A plastic lid closes the electronics end of a robot joint. A seal between lid and housing keeps dust and splashes out.

- The housing is a tube, 118 mm outside with a 3.5 mm wall, cut off at 23° to square.
- The lid has the same outside and a 2.5 mm wall, cut at the same slant.
- Three posts inside stop the lid with a 1.3 mm gap to the housing, measured square to the cut.
- The posts' three M3 screws also have to press the seal, so it must be soft.
- The seal must not show outside or hang into the housing.
- It stays on the housing when the lid comes off for service, and must seal again afterwards.
- Indoors, in a workshop.
- 75 a year.

The posts, not the seal, set the lid's height, so the seal only has to fill 1.3 mm softly. Closed-cell foam 2 mm thick does that: it is squeezed by 35%, springs back when the lid is lifted and does not soak up splashes.

A round tube cut at 23° ends in an ellipse, so the gasket is a flat elliptical ring. Outside it measures 116.8 by 126.9 mm, inside 112.2 by 121.9 mm. Glue holds it on the housing, 0.4 mm off centre toward the high end of the cut. The fitter sets it by its outer edge, which lies 0.25 mm in from the housing's at the high end and 1 mm at the low end.

The inset and the shift keep the seal inside at the lid too. The gasket's edges stand square to the cut, so they lean 23° from the wall: by 0.5 mm over the 1.3 mm gap, and by up to 0.8 mm if the lid drags the foam along as it comes down. A centred ring with an inset of 0.3 mm would show 0.2 to 0.5 mm outside at the low end of the cut and hang as far into the housing at the high end. With an inset of 0.6 mm and the shift, the seal stays about 0.2 mm or more inside both edges of the wall, from the housing up to the lid.

The strip is 2.3 mm wide at its narrowest, at the sides, and 1.9 mm of that meets the lid's thinner wall. At the high end, where the seal leans inward, as little as 1.6 mm does.

Foam sheet is cut by laser. A strip so narrow would stretch under a knife, and no tool is needed for 75 a year.

The part in CadQuery (millimetres):

```python
"""Large lid gasket."""

import math
import cadquery as cq

# gasket
THICK = 2
INSET = 0.6
SHIFT = 0.4  # toward the high end of the cut, as the wall leans that way

# large joint
R = 59
SLANT = 23
WALL = 3.5


def cos(angle):
    return math.cos(math.radians(angle))


outside, inside = R - INSET, R - WALL + INSET

result = (
    cq.Workplane("XY", origin=(SHIFT, 0, 0))
    .ellipse(outside / cos(SLANT), outside)
    .ellipse(inside / cos(SLANT), inside)
    .extrude(THICK)
)
```
